Between an artificial foot and its shank, this piece carries 1,200 N and 112 N m at push-off and lets a fitter tilt the shank 7° in any direction. From a datum where the bolt's axis meets the foot's flat wooden top, 74 × 50 mm and good for 10 MPa, an M10 bolt pulling 15 kN comes up through a 16 mm hole and ends 2 mm above, a sleeve in that hole ends 11 mm below and must stay clear, and two 6 mm dowels stand 29 mm behind, 7 mm either side. Above, the shank's hollow seat, 27 to 34 mm across, is part of a 25 mm radius sphere centred 8.5 mm below the datum, and four set screws at 90° press with 9 kN each, 22.8 mm up and 6.9 mm out, inclined 15° so as to pull the seat down; 300 a year, exposed to sweat and rain.

The seat asks for a dome, and the inclined screws for a four-sided boss that widens upward. That shape, on a broad flange, is cast in stainless 420, then turned and drilled. Tempered to 27 HRC, the steel yields at 650 MPa.

The boss is 16 mm across its flats at the tip, with faces at 15° to meet the screws squarely. A 4 mm blend leads into the dome and leaves a neck 11.9 mm across. At its height some 109 N m are left; carrying them all, the neck would see 109,000 / 254 = 430 MPa, and the screws' pull adds about 70.

The flange is 68 × 48 × 4 mm and presses the wood with 15 kN / 2,840 mm² = 5 MPa. A thicker base, 48 × 44 mm, stands under the dome.

A 15.7 mm spigot reaches 9 mm down. It centres the piece, gives the bolt 11 mm of thread and stays 2 mm clear of the sleeve. Two 6.1 mm holes take the dowels.

The part in CadQuery (millimetres):

```python
"""Foot adapter."""

import math
import cadquery as cq

DOME_R, DOME_EDGE = 25, 15.5
HUB_D = 2 * math.sqrt(DOME_R**2 - DOME_EDGE**2)
BOSS_TIP, BOSS_FLATS, BOSS_D, BOSS_SLOPE, NECK_R = 35.5, 16, 19, 15, 4
EDGE = 0.5
CAST_ROUND = 0.8
FOOT_TOP = 84
KEEL_TOP = 80
BASE_LENGTH, BASE_WIDTH, BASE_CORNER, BASE_THICKNESS = 48, 44, 7, 7
FLANGE_LENGTH, FLANGE_WIDTH, FLANGE_CORNER, FLANGE_THICKNESS = 68, 48, 16, FOOT_TOP - KEEL_TOP
PILOT_D, PILOT_LENGTH, PILOT_PLAY = 16, 9, 0.3
BOLT_D = 10
BOLT_CORE = 8.5
BOLT_THREAD = 15
BOLT_DRILLED = 18
DOWELS = [(29, -7), (29, 7)]
DOWEL_SEAT = 6.1


def polar(length, degrees):
    angle = math.radians(degrees)
    return cq.Vector(length * math.cos(angle), length * math.sin(angle))


def boss_flank(half, domed):
    """Half the boss's section: a sloping face, and the neck that runs from it into the dome without a corner. Under a flat it runs out straight, clear of the dome."""
    tip, out, up = cq.Vector(half, BOSS_TIP), polar(1, -BOSS_SLOPE), polar(1, 90 - BOSS_SLOPE)
    across = tip.dot(out) + NECK_R
    centre = out * across + up * math.sqrt((DOME_R + NECK_R) ** 2 - across**2)
    foot, root = centre - out * NECK_R, centre.normalized() * DOME_R
    neck = centre + (foot + root - centre * 2).normalized() * NECK_R
    edge = cq.Vector(HUB_D / 2 if domed else root.x + (root.y - DOME_EDGE) * root.y / root.x, DOME_EDGE)
    flank = (
        cq.Workplane("XZ")
        .moveTo(edge.x, edge.y)
        .lineTo(0, DOME_EDGE)
        .lineTo(0, BOSS_TIP)
        .lineTo(tip.x, tip.y)
        .lineTo(foot.x, foot.y)
        .threePointArc((neck.x, neck.y), (root.x, root.y))
    )
    if domed:
        crown = (root + edge).normalized() * DOME_R
        flank = flank.threePointArc((crown.x, crown.y), (edge.x, edge.y))
    return flank.close()


def pyramid():
    """Dome and four-sided boss, about the dome's centre."""
    flats = boss_flank(BOSS_FLATS / 2, domed=False).extrude(DOME_R, both=True).mirror("YZ", union=True)
    return (
        boss_flank(BOSS_D / 2, domed=True)
        .revolve(360, (0, 0, 0), (0, 1, 0))
        .faces(">Z")
        .edges()
        .chamfer(EDGE)
        .intersect(flats)
        .intersect(flats.rotate((0, 0, 0), (0, 0, 1), 90))
    )


ADAPTER_CENTRE = BASE_THICKNESS - DOME_EDGE


def rounded_plate(length, width, corner, thickness):
    return (
        cq.Workplane("XY")
        .box(length, width, thickness, centered=(True, True, False))
        .edges("|Z")
        .fillet(corner)
    )


def adapter_body():
    """Flange, base and pyramid."""
    base_foot = cq.selectors.BoxSelector(
        (-BASE_LENGTH / 2 - EDGE, -BASE_WIDTH / 2 - EDGE, FLANGE_THICKNESS - EDGE),
        (BASE_LENGTH / 2 + EDGE, BASE_WIDTH / 2 + EDGE, FLANGE_THICKNESS + EDGE),
        boundingbox=True,
    )
    return (
        rounded_plate(FLANGE_LENGTH, FLANGE_WIDTH, FLANGE_CORNER, FLANGE_THICKNESS)
        .union(rounded_plate(BASE_LENGTH, BASE_WIDTH, BASE_CORNER, BASE_THICKNESS))
        .edges(base_foot)
        .fillet(CAST_ROUND)
        .union(pyramid().translate((0, 0, ADAPTER_CENTRE)))
    )


pilot = (
    cq.Workplane("XY")
    .circle((PILOT_D - PILOT_PLAY) / 2)
    .extrude(-PILOT_LENGTH)
    .faces("<Z")
    .edges()
    .chamfer(EDGE)
)
dowel_seats = cq.Workplane("XY").pushPoints(DOWELS).circle(DOWEL_SEAT / 2).extrude(FLANGE_THICKNESS)

result = (
    adapter_body()
    .union(pilot)
    .faces("<Z")
    .workplane(origin=(0, 0, 0))
    .cboreHole(BOLT_CORE, BOLT_D, BOLT_THREAD, BOLT_DRILLED)
    .cut(dowel_seats)
)
```
